We need the upper tray for a steam autoclave, 600 a year. It carries up to 12 kg of small bottles, instruments and pouches, spread over its area. Steam must reach the load from below, and condensate must drain.

The tray slides on two level ledges. Their flat tops start 317 mm apart. Outside them stand guides 18 mm high, with 351 mm between their faces. A stop at the back ends the travel, and from there to the closed door there are 680 mm. The chamber is round, 380 mm in bore, and the ledges lie 10 mm above its axis.

Users pull the tray out by its front and lift it away, then wipe it with detergent or ethanol. Every cycle heats it to 134 °C in wet steam.

The tray lives in wet steam, so it is 316L, laser-cut from 1 mm sheet, folded, then polished to take the edges off.

It is 347 mm wide, which leaves 2 mm to each guide and 13 mm of flat bearing on each ledge. At 650 mm long it keeps 30 mm to the door. The rim is 25 mm high on all four sides. It stiffens the thin floor, keeps bottles in and gives the hand a hold. Its top corners reach about 177 mm from the chamber's axis, inside the 190 mm radius.

The floor has 231 holes of 10 mm at 30 mm pitch for steam and condensate. Between the ledges, 12 kg spread evenly bends it to about 39 MPa in plain sheet. A row of holes leaves two thirds of the metal, so the stress is 58 MPa there, well below the yield of 316L. Thinner bridges between holes would open the floor more, but small instruments could drop through larger holes.

The model, in CadQuery:

```python
"""Large tray."""

import cadquery as cq

TRAY_T, TRAY_L, TRAY_H, TRAY_W, PERFORATION = 1, 650, 25, (307, 347), (10, 30, 11, 21)
UP = (True, True, False)


def channel(width, length, t):
    """Sheet of thickness t folded up along both sides, with square bends of inside radius t."""
    inside = (
        cq.Workplane("XY", origin=(0, 0, t))
        .box(width - 2 * t, length, TRAY_H - t, centered=UP)
        .edges("|Y and <Z")
        .fillet(t)
    )
    return (
        cq.Workplane("XY")
        .box(width, length, TRAY_H, centered=UP)
        .edges("|Y and <Z")
        .fillet(2 * t)
        .cut(inside)
    )


def tray(width, t):
    sides = channel(width, TRAY_L - 4 * t, t)
    ends = channel(TRAY_L, width - 4 * t, t).rotate((0, 0, 0), (0, 0, 1), 90)
    return sides.union(ends)


d, pitch, nx, ny = PERFORATION
holes = cq.Workplane("XY").rarray(pitch, pitch, nx, ny).circle(d / 2).extrude(TRAY_T)

result = tray(TRAY_W[1], TRAY_T).cut(holes)
```
